Behind the head of a moving dinosaur, a short collar of hide sits between two elastic skins, 2 mm thick, that stretch as head, jaw and neck move. This is its right half; the left half meets it on the middle plane. It is carried by a half hoop of 12 mm bar whose outside is 399 mm high and reaches 114 mm from the middle plane. Measured from the hoop along the neck, the collar runs from about 100 mm behind to 9 mm ahead, and each skin needs a 20 mm lap at its end. The outside must carry on the neck's form, about 475 mm high, and reaching about 178 mm from the middle plane at the rear and 155 mm at the front. Outdoors, 60 a year.

Two needs pull against each other here: a firm seat on the hoop, and an edge that gives with the skin. I settle this with the wall. Near the hoop it is 38 mm thick, which fills the space between bar and hide and gives the glue a broad land. Behind that it drops to 10 mm, so the rear edge can flex as the head turns 20 degrees each way.

The shell is moulded in foam with its colour and scales, which saves carving and painting 60 of them by hand. Parting it on the middle plane lets each half come off its core and close round the hoop from the side.

Both ends have a 20 mm rebate, 1.5 mm deep, so the 2 mm skins lie almost flush. Between them are about 70 mm of hide with low scales, some 2 mm high.

The part in CadQuery (millimetres):

```python
"""Right nape shell.

Drawn where it stands on the figure: x points forward, y to the animal's left and z up from the workshop floor.
The hoop stands at row 19 of TRUNK (counted from 0), where the hide runs from x 1450, z 2790 at the back to x 1585, z 2335 at the throat.
"""

import math
import cadquery as cq

TRUNK = [
    (-2515, 2480, -2695, 2480, 90, 2, 0),
    (-2470, 2360, -2675, 2320, 100, 2, 0),
    (-2375, 2220, -2570, 2080, 110, 2, -0.1),
    (-2220, 2095, -2350, 1865, 120, 2, -0.1),
    (-2000, 2045, -2060, 1720, 132, 2.1, -0.1),
    (-1750, 2045, -1750, 1645, 150, 2.2, -0.05),  # middle of the tail
    (-1450, 2078, -1450, 1595, 185, 2.2, -0.05),
    (-1260, 2115, -1260, 1555, 215, 2.2, -0.05),
    (-1130, 2155, -1130, 1500, 238, 2.1, 0),  # root of the tail
    (-920, 2225, -920, 1390, 272, 2.1, 0),
    (-620, 2310, -620, 1245, 305, 2.1, 0),
    (-250, 2375, -250, 1205, 320, 2.1, -0.08),
    (0, 2400, 0, 1255, 365, 2.1, -0.12),
    (250, 2400, 250, 1335, 390, 2.1, -0.12),
    (650, 2355, 650, 1420, 345, 2.1, -0.1),
    (950, 2322, 1000, 1545, 275, 2.2, -0.08),  # root of the neck
    (1045, 2365, 1205, 1790, 228, 2.2, -0.05),
    (1175, 2480, 1340, 2030, 190, 2.3, -0.08),
    (1345, 2705, 1520, 2260, 162, 2.4, -0.1),  # behind the head
    (1450, 2790, 1585, 2335, 152, 2.4, -0.08),
    (1565, 2825, 1640, 2372, 144, 2.4, -0.05),  # back of skull and jaw
]
HEAD_ROW = 20
SKINS = {"nape": (17.5, 17.6, 18.15, 18.32), "head": (18.9, 19.1, HEAD_ROW, HEAD_ROW)}  # rows of TRUNK: start, free from, free to, end
REBATE = 1.5
WALLS = [(0, 26), (4.44, 26), (4.56, 13), (4.84, 13), (5.25, 26), (6.94, 26), (8.28, 12), (8.7, 12), (8.95, 34), (14.55, 34), (14.74, 12), (15.16, 12),
         (16.4, 26), (17.6, 26), (18.15, 10), (18.78, 10), (18.88, 38), (HEAD_ROW, 38)]  # (row, wall): thin edges give with the skins
SCALE_RISE = 0.15  # of the distance between sections
GRAIN = {"nape": (14, 32)}  # distance between sections, points of a section
TRUNK_RELIEF = [
    (48, 250, (690, 2000), (800, 1820)),  # shoulder blade
    (28, 115, (-330, 2140), (100, 2110), (450, 2085), (720, 2070)),  # long muscle of the back
    (-16, 110, (-700, 2205), (-250, 2262), (200, 2285), (750, 2245)),
    (-12, 60, (680, 2060), (590, 1900), (600, 1720)),  # crease behind the shoulder
    (28, 75, (110, 1510), (190, 1468), (320, 1475), (600, 1565)),  # flank fold
    (-12, 60, (60, 1420), (130, 1380), (300, 1400), (590, 1490)),
    (20, 130, (-1000, 1800), (-1400, 1790), (-1650, 1800)),  # tail muscle
    (18, 75, (1030, 1790), (1130, 2040), (1300, 2300), (1480, 2500)),  # neck sinew
    (-11, 50, (1090, 1750), (1220, 2020), (1400, 2260), (1550, 2420)),  # throat folds
    (10, 40, (1130, 1760), (1280, 2010), (1450, 2240)),
    (-9, 55, (980, 1950), (1060, 2160), (1220, 2370), (1400, 2570)),
]
THIN_WALL, CORED_RELIEF = 22, [muscle for muscle in TRUNK_RELIEF[1:] if muscle[0] > 0]


def along(line, at):
    """The second coordinate of a line of points, where the first is at."""
    a, b = next((pair for pair in zip(line, line[1:]) if at <= pair[1][0]), line[-2:])
    return a[1] + (b[1] - a[1]) * (at - a[0]) / (b[0] - a[0])


def stride(a, b):
    return (math.dist(a[:2], b[:2]) + math.dist(a[2:4], b[2:4])) / 2


def row_at(rows, s):
    """The row at s, which counts rows from 0, on smooth curves through all of them."""
    k = min(max(int(s), 0), len(rows) - 2)
    p, a, b, q = rows[max(k - 1, 0)], rows[k], rows[k + 1], rows[min(k + 2, len(rows) - 1)]
    t, h = s - k, stride(a, b)
    before, after = h / (h + stride(p, a)), h / (h + stride(b, q))
    return [(1 + 2 * t) * (1 - t) ** 2 * u + t * t * (3 - 2 * t) * v + t * (1 - t) * ((1 - t) * (v - o) * before - t * (w - u) * after)
            for o, u, v, w in zip(p, a, b, q)]


def swell(relief, x, z):
    """How far muscles and folds stand out at a point of the side view."""
    total = 0
    for height, reach, *line in relief:
        near = reach
        for (ax, az), (bx, bz) in zip(line, line[1:]):
            t = min(max(((x - ax) * (bx - ax) + (z - az) * (bz - az)) / ((bx - ax) ** 2 + (bz - az) ** 2), 0), 1)
            near = min(near, math.hypot(x - ax - t * (bx - ax), z - az - t * (bz - az)))
        total += height * (1 - (near / reach) ** 2) ** 2
    return total


def spot(row, t, inset=0, relief=()):
    """A point of a section, inset under its surface: t runs from 0 at the back to 1 at the belly."""
    xt, zt, xb, zb, half, full, egg = row
    u = 0.95 * math.cos(math.pi * t) + 0.05 * (1 - 2 * t)  # the second term is the draft
    reach = u * (0.5 - inset / math.hypot(xt - xb, zt - zb))
    x, z = (xt + xb) / 2 + (xt - xb) * reach, (zt + zb) / 2 + (zt - zb) * reach
    rise = max(1 - abs(u) ** full, 0) ** (1 / full) if 0 < t < 1 else 0
    return cq.Vector(x, rise * ((half - inset) * (1 + egg * u) + swell(relief, x, z)), z)


def heading(rows, s):
    """Square to the section at s, toward the later rows."""
    row, later = row_at(rows, s), row_at(rows, s + 0.01)
    way = cq.Vector(row[1] - row[3], 0, row[2] - row[0]).normalized()
    return way if way.dot(spot(later, 0.5) - spot(row, 0.5)) > 0 else way * -1


def stations(rows, first, last, pitch):
    """Places about pitch apart."""
    run = [(0, first)]
    for k in range(int(first), math.ceil(last)):
        end = min(k + 1, last)
        run.append((run[-1][0] + stride(rows[k], rows[k + 1]) * (end - run[-1][1]), end))
    count = max(round(run[-1][0] / pitch), 1)
    return [along(run, run[-1][0] * k / count) for k in range(count + 1)]


def ring(rows, s, points, inset=0, relief=(), ahead=0):
    row, shift = row_at(rows, s), heading(rows, s) * ahead
    return [spot(row, k / points, inset, relief) + shift for k in range(points + 1)]


def cube_root(n):
    """The whole part of a cube root."""
    root = 0
    for bit in reversed(range(n.bit_length() // 3 + 1)):
        if (root + (1 << bit)) ** 3 <= n:
            root += 1 << bit
    return root


MASK_32, MASK_64 = 2**32 - 1, 2**64 - 1
PRIMES = [p for p in range(2, 410) if all(p % d for d in range(2, p))]
SHA_START = [math.isqrt(p << 128) & MASK_64 for p in PRIMES[:8]]
SHA_ROUNDS = [cube_root(p << 192) & MASK_64 for p in PRIMES]


def sha512(text):
    """The SHA-512 digest, as a number, of up to 111 bytes."""

    def turn(x, n):
        return (x >> n | x << (64 - n)) & MASK_64

    block = (text + b"\x80").ljust(112, b"\0") + (8 * len(text)).to_bytes(16, "big")
    w = [int.from_bytes(block[i:i + 8], "big") for i in range(0, 128, 8)]
    for i in range(16, 80):
        p, q = w[i - 15], w[i - 2]
        low = turn(p, 1) ^ turn(p, 8) ^ (p >> 7)
        high = turn(q, 19) ^ turn(q, 61) ^ (q >> 6)
        w.append((w[i - 16] + low + w[i - 7] + high) & MASK_64)
    a, b, c, d, e, f, g, h = SHA_START
    for constant, word in zip(SHA_ROUNDS, w):
        one = h + (turn(e, 14) ^ turn(e, 18) ^ turn(e, 41)) + ((e & f) ^ (~e & g)) + constant + word
        two = (turn(a, 28) ^ turn(a, 34) ^ turn(a, 39)) + ((a & b) ^ (a & c) ^ (b & c))
        a, b, c, d, e, f, g, h = (one + two) & MASK_64, a, b, c, (d + one) & MASK_64, e, f, g
    digest = 0
    for start, end in zip(SHA_START, (a, b, c, d, e, f, g, h)):
        digest = digest << 64 | ((start + end) & MASK_64)
    return digest


def scatter(*keys):
    """An uneven but repeatable number between -1 and 1: the first draw of a Mersenne Twister seeded with the keys."""
    text = str(keys).encode()
    seed = int.from_bytes(text, "big") << 512 | sha512(text)
    words = [(seed >> bit) & MASK_32 for bit in range(0, seed.bit_length(), 32)]
    state = [19650218]
    for i in range(1, 624):
        state.append((1812433253 * (state[-1] ^ (state[-1] >> 30)) + i) & MASK_32)
    i = 1
    for step in range(624 + 623):
        mixed = state[i - 1] ^ (state[i - 1] >> 30)
        if step < 624:
            j = step % len(words)
            state[i] = ((state[i] ^ (mixed * 1664525)) + words[j] + j) & MASK_32
        else:
            state[i] = ((state[i] ^ (mixed * 1566083941)) - i) & MASK_32
        i += 1
        if i == 624:
            state[0] = state[623]
            i = 1
    state[0] = 0x80000000
    draws = []
    for i in range(2):
        y = (state[i] & 0x80000000) | (state[i + 1] & 0x7FFFFFFF)
        y = state[i + 397] ^ (y >> 1) ^ (0x9908B0DF if y & 1 else 0)
        y ^= y >> 11
        y ^= (y << 7) & 0x9D2C5680
        y ^= (y << 15) & 0xEFC60000
        draws.append(y ^ (y >> 18))
    return 2 * (((draws[0] >> 5) * 2**26 + (draws[1] >> 6)) / 2**53) - 1


def hide_rings(rows, pitch, points, first, last, relief=()):
    """Sections of scaly hide, pitch apart, with low six-sided scales."""
    places = stations(rows, first, last, pitch)
    ladder, count = list(enumerate(places)), len(places) - 1
    rings = [ring(rows, places[0], points, 0, relief)]
    for n in range(1, count):
        rings.append([])
        for k in range(points + 1):
            inside = 0 < k < points
            t = (k + inside * (n % 2 - 0.5) / 2) / points
            wander = 0.3 * math.sin(0.5 * k + 1.7 * (n // 3))
            s = along(ladder, n + wander * min(n / 14, (count - n) / 14, 1))
            crown = inside and k % 3 == n % 2
            rise = SCALE_RISE * pitch * (1 + 0.3 * scatter(n, k)) * math.sin(math.pi * t) ** 0.5 if crown else 0
            rings[-1].append(spot(row_at(rows, s), t, -rise, relief))
    return rings + [ring(rows, places[-1], points, 0, relief)]


def flanks(loops):
    """The three corners of each flank between closed sections."""
    for near, far in zip(loops, loops[1:]):
        for k in range(len(near)):
            a, b, c, d = near[k - 1], near[k], far[k], far[k - 1]
            yield from [(a, b, c), (a, c, d)] if (a - c).Length < (b - d).Length else [(a, b, d), (b, c, d)]


def scaled_solid(loops):
    """A solid through closed sections, whose surface is the flat flanks of its scales."""
    patches = [loops[0][::-1], loops[-1], *flanks(loops)]
    faces = [cq.Face.makeFromWires(cq.Wire.makePolygon(patch, close=True)) for patch in patches]
    return cq.Solid.makeSolid(cq.Shell.makeShell(faces))


def half_loft(rings):
    """A half body through sections. It reaches a little past its parting, where it is cut later."""
    return cq.Workplane(obj=scaled_solid([[cq.Vector(p.x, p.y or -3, p.z) for p in points] for points in rings]))


def rebate(rows, places, points, relief, ahead):
    """Sections under the lap of a skin, ahead of (1) or behind (-1) the hide, to which they rise by a short ramp."""
    return [ring(rows, s, points, REBATE, relief, ahead) for s in places]


def trunk_body(grain, behind, ahead):
    """Body and room of the length of foam between the skins behind it and ahead of it."""
    pitch, points = GRAIN[grain]
    rear, front = SKINS[behind][2:], SKINS[ahead][:2]
    hide = hide_rings(TRUNK, pitch, points, rear[1], front[0], TRUNK_RELIEF)
    places = [rear[0], *(s for s, _ in WALLS if rear[0] < s < front[1]), front[1]]
    room = []
    for s in places:
        wall = along(WALLS, s)
        relief = TRUNK_RELIEF if wall < THIN_WALL else CORED_RELIEF
        room.append(ring(TRUNK, s, 24, wall, relief, 3 * ((s == places[-1]) - (s == places[0]))))
    return half_loft(rebate(TRUNK, rear, points, TRUNK_RELIEF, -1) + hide + rebate(TRUNK, front, points, TRUNK_RELIEF, 1)), half_loft(room)


RIGHT_OF_MIDDLE = cq.Workplane("XY").box(6000, 900, 3500, centered=(True, False, False)).translate((0, -900, 0))

body, room = trunk_body("nape", "nape", "head")
shape = body.cut(RIGHT_OF_MIDDLE, clean=False).cut(room, clean=False)

result = shape.mirror("XZ")
```
